Top cover of a white mopping robot, used around mop water; 200,000 a year. Millimetres from the floor at the robot's centre, y ahead, z up.

- A raised rim of inner radius 101 surrounds it, top at z 64; leave a 3 mm groove.
- Below its edge is a ledge at z 60 with a splash lip, radius 93.6 to 94.6, 1.2 high.
- Deck at z 51: on it stand four collars, 1.8 high, with pockets 5.7 across and their floors at z 51, at radius 80, at 45 degrees and every 90. Screws 2.6 × 10 come from below through 1.8; none may show.
- Button: round-ended, 36 × 23, centre y 76, top z 64.4, travel 0.25. Its flange, 39 × 26, spans z 60.8 to 62. The lid guides and retains it but never holds it down.
- A film, 43.2 × 30.2 and 0.2 thick, closes the button's space from below; its underside is at z 59.5.
- A 50 N press in the middle must reach two deck props at (±12, 0), tops at z 63.2.

The lid is seen first, so its outside is one smooth ABS skin, 1.5 mm thick, with all fixings below. It rises 1 mm to the middle, which sheds water and keeps a flat disc from looking sunken. The skirt, radius 98, stops 0.3 mm above the ledge and hangs outside the splash lip.

Two ring ribs and spokes stiffen the skin but go only about 2 mm deep. Under a press, the middle sinks 0.3 mm and then rests on the deck's props.

Four posts reach down into the deck's pockets. Their screw holes run slightly into the skin, which makes the sink marks on top shallower but does not prevent them. The wall round each hole is still 1.9 mm thick at its foot, and the wall round the button about 1.5 mm, where a 1.5 mm skin hides only about 0.9 mm. The top therefore needs a fine matt texture in the mould, not a polish, and the first mouldings must be looked at in slanting light.

Round the button I drop a walled well to z 59.7. Its lower edge is about 1.5 mm wide, enough for the film to stick to. The guide clears the button by 0.3 mm and ends 0.4 mm above the flange, so the lid traps the button without pressing it. The opening flares toward the top.

The part in build123d (millimetres):

```python
"""Lid."""

import math
from build123d import *

WALL = 1.6
RIB = 1.0  # at its tip
DRAFT = 1
PILOT_D = 2.1
BOSS_D = 5.4
LEAD_IN = 0.4
TOP_Z = 64
RIM_H = 4
LEDGE_Z = TOP_Z - RIM_H
LID_R, LID_DOME, LID_WALL, LID_GAP = 98, 1, 1.5, 0.3
LID_POST_R, LID_RINGS = 80, (29.5, 58.5)  # four screws from under the deck hold the lid
BUTTON_Y = 76
BUTTON_L = 36
BUTTON_W = 23
BUTTON_PLAY = 0.3
GUIDE_Z = 62.4  # the lid's guide for the button ends here
BUTTON_FLANGE = 1.2
WELL_GROW, MEMBRANE_LAND, MEMBRANE_T = 3 * BUTTON_PLAY + BUTTON_FLANGE, 1.5, 0.2  # a clear film shuts the button's well from below
DECK_Z = 49.2
DECK_T = 1.8
DECK_TOP_Z = DECK_Z + DECK_T
BOARD_T = 1.6
BOARD_Z = 53.6
BOARD_TOP_Z = BOARD_Z + BOARD_T
SWITCH_H = 4.3
MEMBRANE_Z = BOARD_TOP_Z + SWITCH_H
LOW = (Align.CENTER, Align.CENTER, Align.MIN)


def lean(height, angle=DRAFT):
    """How far a drafted wall leans over a height."""
    return abs(height) * math.tan(math.radians(angle))


def polar(r, angle):
    return r * math.cos(math.radians(angle)), r * math.sin(math.radians(angle))


def circle_of(r, count, start=0):
    return [polar(r, start + 360 * k / count) for k in range(count)]


def heading(a, b):
    return math.degrees(math.atan2(b[1] - a[1], b[0] - a[0]))


LID_POSTS = circle_of(LID_POST_R, 4, 45)


def turned(points, mode=Mode.ADD, rounds=()):
    """Revolves a profile of (r, z) about Z; rounds: (corner's index, radius)."""
    with BuildSketch(Plane.XZ, mode=Mode.PRIVATE) as profile:
        Polygon(*points, align=None)
        for k, radius in rounds:
            fillet(profile.vertices().sort_by_distance((*points[k], 0))[0], radius)
    return revolve(profile.sketch, Axis.Z, mode=mode)


def ring_wall(r_in, r_out, root, tip):
    """A round rib with these radii at its tip, drafted on both sides."""
    more = lean(tip - root, DRAFT * 0.6)
    return turned([(r_in - more, root), (r_out + more, root), (r_out, tip), (r_in, tip)])


def bosses(places, d, root, tip, mode=Mode.ADD, draft=DRAFT):
    """Drafted posts of diameter d at their tips; subtracted, they are cored holes."""
    radii = (d / 2 + lean(tip - root, draft), d / 2)
    with Locations(*[(x, y, min(root, tip)) for x, y in places]):
        return Cone(*(radii if tip > root else radii[::-1]), abs(tip - root), align=LOW, mode=mode)


def pilots(places, mouth, end):
    """Slightly tapered holes for the tapping screws, each with a lead-in."""
    r, depth = PILOT_D / 2, abs(end - mouth)
    more = lean(depth / 2, 0.6)
    with Locations(*[Location((x, y, mouth), (0 if end > mouth else 180, 0, 0)) for x, y in places]):
        Cone(r + more, r - more, depth, align=LOW, mode=Mode.SUBTRACT)
        Cone(r + more + 0.3, r - more, 0.3 + 2 * more, align=LOW, mode=Mode.SUBTRACT)


def ribs(lines, root, tip, t=RIB, mode=Mode.ADD, draft=DRAFT):
    """Straight drafted ribs, t thick at their tips, each from one point to another."""
    more = 2 * lean(tip - root, draft)
    with BuildSketch(Plane.XY.offset(root), mode=Mode.PRIVATE) as plan:
        for a, b in lines:
            with Locations(((a[0] + b[0]) / 2, (a[1] + b[1]) / 2)):
                Rectangle(math.dist(a, b) + more, t + more, rotation=heading(a, b))
    return extrude(plan.sketch, abs(tip - root), dir=(0, 0, 1 if tip > root else -1), taper=draft, mode=mode)


def spokes(r0, r1, count, start=0):
    return list(zip(circle_of(r0, count, start), circle_of(r1, count, start)))


def button_outline(z, grow):
    with BuildSketch(Plane.XY.offset(z), mode=Mode.PRIVATE) as outline:
        with Locations((0, BUTTON_Y)):
            SlotOverall(BUTTON_L + 2 * grow, BUTTON_W + 2 * grow)
    return outline.sketch


def button_prism(grow, low, high, flare=1):
    """The button's outline, larger by grow at its top; it widens downward, or narrows with flare -1."""
    return loft([button_outline(low, grow + flare * lean(high - low)), button_outline(high, grow)], ruled=True, mode=Mode.PRIVATE)


edge_z, under = LEDGE_Z + LID_GAP, TOP_Z - LID_WALL
crown, rib_z = TOP_Z + LID_DOME, under - 1.2
with BuildPart() as lid:
    with BuildSketch(Plane.XZ) as profile:
        with BuildLine():
            Bezier((0, crown), (LID_R / 2, crown), (LID_R, TOP_Z))
            Polyline((LID_R, TOP_Z), (LID_R + lean(TOP_Z - edge_z), edge_z), (LID_R - WALL + lean(under - edge_z), edge_z), (LID_R - WALL, under))
            Bezier((0, crown - LID_WALL), (LID_R / 2, crown - LID_WALL), (LID_R - WALL, under))
            Line((0, crown), (0, crown - LID_WALL))
        make_face()
        fillet(profile.vertices().sort_by_distance((LID_R, TOP_Z, 0))[0], 0.6)
    revolve(axis=Axis.Z)
    in_wall = TOP_Z - 0.5
    for r in LID_RINGS:
        ring_wall(r, r + RIB, in_wall, rib_z)
    ribs(spokes(LID_RINGS[0] + 0.5, LID_RINGS[1] + 0.5, 6) + spokes(LID_RINGS[1] + 0.5, LID_R - 8, 2), in_wall, rib_z)
    bosses(LID_POSTS, BOSS_D, in_wall, DECK_TOP_Z)
    pilots(LID_POSTS, DECK_TOP_Z, under + 0.7)  # cored into the wall, against sink marks
    add(button_prism(WELL_GROW + MEMBRANE_LAND + 0.07, MEMBRANE_Z + MEMBRANE_T, in_wall, -1))  # the button's well
    add(button_prism(WELL_GROW, MEMBRANE_Z + MEMBRANE_T, GUIDE_Z), mode=Mode.SUBTRACT)
    add(button_prism(BUTTON_PLAY, GUIDE_Z, in_wall), mode=Mode.SUBTRACT)
    loft([button_outline(GUIDE_Z, BUTTON_PLAY + LEAD_IN), button_outline(GUIDE_Z + LEAD_IN, BUTTON_PLAY)], ruled=True, mode=Mode.SUBTRACT)
    loft([button_outline(in_wall, BUTTON_PLAY), button_outline(crown, BUTTON_PLAY + 1)], ruled=True, mode=Mode.SUBTRACT)

result = lid.part
```
